- Joins the eye of a balancer's pull rod to a fork on a robot's lower arm.
- All positions lie along the pin's axis, from the middle of the eye, in mm.
- Eye: spherical bearing, bore 35, from −12.5 to +12.5. Loose sleeves fill the space to the fork.
- Fork, ductile iron: inner ear from −70 to −35, outer ear from +35 to a milled seat at +66. Both are bored 35 in line. The ears are 104 across.
- The pin goes in from the outer side only, and must be removable for service. It may neither turn nor creep out.
- While the pin goes in or out, the arm stands upright, and two M8 jack screws in the balancer's back hold its springs, which still pull with 7 kN there.
- Load: 7 to 26 kN across the pin, at every stroke of the arm, two shifts a day.
- Number needed: 1,500 a year.

The load bends the pin more than it shears it. Taken between the middles of the ears, 103 mm apart, 26 kN gives 26 × (103 / 4 − 25 / 8) = 590 N m, and 140 MPa in a 35 mm pin. That recurs at every stroke. Mild steel would have only 1.7 times that at its yield point, so the pin is of 42CrMo4.

It is turned from bar. The shank is 34.96 mm, so it slides through both ears and the eye by hand, but only while the jack screws hold the springs. Without them 7 kN jam the pin, and the rod jumps back as it comes free. It is 136 mm long and ends flush with the inner ear.

A head of 80 × 10 mm lies on the outer ear's seat. Three M6 screws on a 60 mm circle hold it there, which stops both turning and creeping. Their heads are sunk 6 mm, flush with the pin's face. A 1 mm chamfer leads the shank into the bores.

CAD program (FreeCAD, mm):

```python
"""Rod pin. z = 0 lies under its head, on the outer ear's seat, 66 mm from the middle of the eye; z points outward."""

import math
import FreeCAD as App
import Part
from FreeCAD import Vector

SLIP = 0.04
HOLE, COUNTERBORE = 6.6, 11  # M6


def polar(radius, angle):
    return radius * math.cos(math.radians(angle)), radius * math.sin(math.radians(angle))


def on_circle(d, angles):
    return tuple(polar(d / 2, angle) for angle in angles)


def evenly(count, first=0):
    return [first + 360 * k / count for k in range(count)]


def spun(corners):
    """The body that an outline in (radius, z) sweeps round the z axis."""
    points = [Vector(r, 0, z) for r, z in corners]
    face = Part.Face(Part.makePolygon(points + points[:1]))
    return face.revolve(Vector(0, 0, 0), Vector(0, 0, 1), 360)


ROD_END_BORE = 35  # ISO 12240-4, GAR 35
PIN_HEAD_T = 10
head = 80
length = 136
grip = 4
spots = on_circle(60, evenly(3))
edge = 1

r = (ROD_END_BORE - SLIP) / 2
pin = spun([
    (0, -length),
    (r - edge, -length),
    (r, -length + edge),
    (r, 0),
    (head / 2 - edge, 0),
    (head / 2, edge),
    (head / 2, PIN_HEAD_T - edge),
    (head / 2 - edge, PIN_HEAD_T),
    (0, PIN_HEAD_T),
])

# Clearance holes, with counterbores for the screw heads
tools = []
for x, y in spots:
    hole = Part.makeCylinder(HOLE / 2, grip + 2, Vector(x, y, -1))
    counterbore = Part.makeCylinder(COUNTERBORE / 2, PIN_HEAD_T - grip + 1, Vector(x, y, grip))
    tools += [hole, counterbore]

result = pin.cut(tools).removeSplitter()
Part.show(result)
```
